The incoming live current of a 63 A protector must get from its supply terminal to a measuring shunt. This part is that link. Distances are in mm inboard from the terminal screw's axis.

- Terminal clamp: a ring reaching from 5.5 inboard to 4.5 outboard. It leaves an opening 7.2 wide and 2.5 high for this part, with the wire below. The screw bears on the top face with about 2500 N.
- Housing wall: 1.3 thick, centred at 6.5, with a notch 6.9 wide on the axis.
- Shunt: 11.8 wide, its centre line 2.6 to the left of the axis. It lies on the top face from 7.5 to 12.0. Nothing may reach beyond 12.0, where the measured length begins.

The whole unit may lose 4 W in a closed plastic box. Strip comes in stock gauges only. We build 200,000 units a year, with one in each.

The screw's force sets the thickness here, and the clamp's opening limits it. The bar is blanked from hard ETP copper strip, 2.28 mm thick, which leaves about 0.2 mm in the 2.5 mm opening. The tongue is 6.6 mm wide, 0.3 mm clear on each side. Its 15 mm² carry 63/15 = 4.2 A/mm². Over its 12.5 mm length it has about 0.0145 milliohm, so it loses 63² x 0.0000145 = 0.06 W. Heat alone would allow a much thinner bar.

The screw would not. Its flat point is 3.8 mm across, and the wire pushes back over the clamp's 10 mm. If that push is even, the tongue bends under the screw with 1250 x (2.5 - 0.8) = 2125 N mm. Its section modulus is 6.6 x 2.28²/6 = 5.7 mm³, so the surface sees about 370 MPa, and hard copper yields at about 320. The tongue therefore takes a slight set when the screw is first tightened. It does not fold, because the fully yielded section carries 320 x 6.6 x 2.28²/4 = 2700 N mm. Soft copper, at about 70 MPa, would carry only 600, so the weld must leave the tongue hard.

The tongue ends 4.5 mm outboard of the screw, level with the clamp's front, so the wire is backed over the clamp's whole length.

The inner end widens to 11.8 mm, so the shunt can be welded across its full width and the current enters it evenly. It stops exactly at 12.0 mm. Because the shunt's centre line lies 2.6 mm to the left, the tongue runs flush with the right edge and the bar is L-shaped.

Corners have a 1.2 mm radius for the die. The tongue is tinned after welding.

The model, in build123d:

```python
"""Input bar. The terminal screw's axis is at x = 2.6, y = 35; inboard is toward -y, and z = 0 is the underside."""

from build123d import *

CROSS_Y = 28.5
TERM_X = 11
TERM_Y = 35
CAGE_FRONT = 4.5
BAR_T = 2.28
BAR_R = 1.2
TONGUE_W = 6.6
SHUNT_GAP = 6.5
LAP = 4.5
TONGUE_ROOT, TONGUE_TIP = CROSS_Y - 1.2, TERM_Y + CAGE_FRONT
RELAY_X = 8.4
RELAY_Y = -8
RELAY_L = 37
RELAY_WALL = 1
STRAP_W = 2 * (TERM_X + TONGUE_W / 2 - RELAY_X)
SHUNT_Y = RELAY_Y + RELAY_L / 2 + RELAY_WALL + 0.5 + LAP + SHUNT_GAP / 2
CUT = Mode.SUBTRACT


def strap(points, thickness, radius, holes=()):
    """A flat stamping with rounded corners; holes are (x, y, d)."""
    with BuildPart(mode=Mode.PRIVATE) as part:
        with BuildSketch() as blank:
            Polygon(*points, align=None)
            fillet(blank.vertices(), radius)
            for x, y, d in holes:
                with Locations((x, y)):
                    Circle(d / 2, mode=CUT)
        extrude(amount=thickness)
    return part.part


a, start = STRAP_W / 2, SHUNT_Y + SHUNT_GAP / 2

result = strap([(-a, start), (a, start), (a, TONGUE_TIP), (a - TONGUE_W, TONGUE_TIP), (a - TONGUE_W, TONGUE_ROOT - 0.3), (-a, TONGUE_ROOT - 0.3)], BAR_T, BAR_R)
```
